A plastic lid closes the electronics side of a robot joint, and this seal keeps dust and splashes out to IP54 from 0 to 50 °C. The joint's housing is a tube 116 mm outside with a 3.5 mm wall, cut off at 26° to the square, so its flat rim is an oval. The lid's rim runs parallel to it, from 111.6 mm to 118.2 mm measured across the short way. Posts inside the lid land on the housing and hold the rims 1.1 mm apart along the tube's axis, whatever the screws' torque. Square to the rims, that is a gap of 1.1 × cos 26° = 0.99 mm. The lid comes off for service. We need 9,000 seals a year.

Since posts fix the gap, the seal carries no screw load and only has to fill 0.99 mm softly. Closed-cell foam does that with little force on a plastic lid. It is 1.5 mm thick when free, so the gap squeezes it by 34%.

The rim is flat in its own plane, so the seal can be cut from sheet with a steel-rule die. Its outline must be the oval that a 26° cut gives: 117 mm across and 117 / cos 26° = 130 mm long outside, 111 by 123.5 mm inside. A round ring would leave the rim at the oval's two ends.

The band is 3 mm wide across the short way. It reaches 0.5 mm beyond the housing, still under the lid's edge, and lies on 2.5 mm of the wall. Self-adhesive sheet lets it stay on the lid when that is lifted off.

CAD program (CadQuery, mm):

```python
"""Large lid gasket."""

import math
import cadquery as cq

r = 58
slope = 26
GASKET_FREE = 1.5

cos = math.cos(math.radians(slope))
gasket = (
    cq.Workplane("XY")
    .ellipse((r + 0.5) / cos, r + 0.5)
    .ellipse((r - 2.5) / cos, r - 2.5)
    .extrude(GASKET_FREE)
)

result = gasket
```
